A linear actuator measures its stroke with a slim sensor that lies beside its housing. Two of these pieces, 85 mm apart, hold the sensor to each housing.

- Housing: a plain cylinder of 40 mm.
- Sensor: a plain cylinder of 12.7 mm, 120 mm long, 55 g, with no flange or thread. Its 4.8 mm core runs in a 5 mm bore.
- The axes must lie parallel, 32 mm apart, so that the sensor's core runs freely over 44 mm of stroke.
- Neither cylinder may be drilled or squeezed out of round.
- Launch load: about 4 N from the sensor, in any direction.
- Used in vacuum.
- 8 a year.

With nothing to screw to and no squeezing allowed, I bond both cylinders into a flat plate with two holes. It is laser-cut from 6.35 mm 6061-T6, which fixes the holes' 32 mm spacing in one cut.

The holes are 40.3 and 13.0 mm, so each leaves 0.15 mm all round for adhesive. That gap also lets the two plates settle in line on the housing before the bond sets, but it doesn't make the sensor parallel. At each plate the axes can lie 0.15 + 0.15 = 0.3 mm off their spacing, and the opposite way at the other plate: 0.6 mm in 85 mm, or 0.31 mm over the stroke, where the core has only 0.1 mm all round. So a jig must hold housing and sensor 32 mm apart, and parallel within 0.05 mm over the 85 mm, until the adhesive has set. Round each hole I leave a wall of 4.85 mm, and 5.35 mm between them. Straight tangents join the two round ends.

The smaller bond has π × 12.7 × 6.35 = 253 mm², so 4 N on one plate is under 0.02 MPa. Strength doesn't decide the thickness, and nor does squareness: with 0.3 mm of play, a hole 6.35 mm long would let the sensor tilt by 2.7°. The jig and the 85 mm between the plates keep it parallel; 6.35 mm is a stock thickness that gives bond to spare.

The model, in CadQuery:

```python
"""Sensor saddle."""

import math
import cadquery as cq

RAM_NOSE_D = 40
SENSOR_X = 32
SENSOR_D = 12.7
SADDLE_T = 6.35


def polar(radius, angle):
    return radius * math.cos(math.radians(angle)), radius * math.sin(math.radians(angle))


d = RAM_NOSE_D + 10
bore = RAM_NOSE_D + 0.3
eye = SENSOR_D + 10
eye_bore = SENSOR_D + 0.3
t = SADDLE_T

slope = math.degrees(math.acos((d - eye) / 2 / SENSOR_X))
x, y = polar(d / 2, slope)
eye_x, eye_y = polar(eye / 2, slope)

result = (
    cq.Workplane("XY")
    .moveTo(x, y)
    .lineTo(SENSOR_X + eye_x, eye_y)
    .threePointArc((SENSOR_X + eye / 2, 0), (SENSOR_X + eye_x, -eye_y))
    .lineTo(x, -y)
    .threePointArc((-d / 2, 0), (x, y))
    .close()
    .moveTo(0, 0)
    .circle(bore / 2)
    .moveTo(SENSOR_X, 0)
    .circle(eye_bore / 2)
    .extrude(t)
)
```
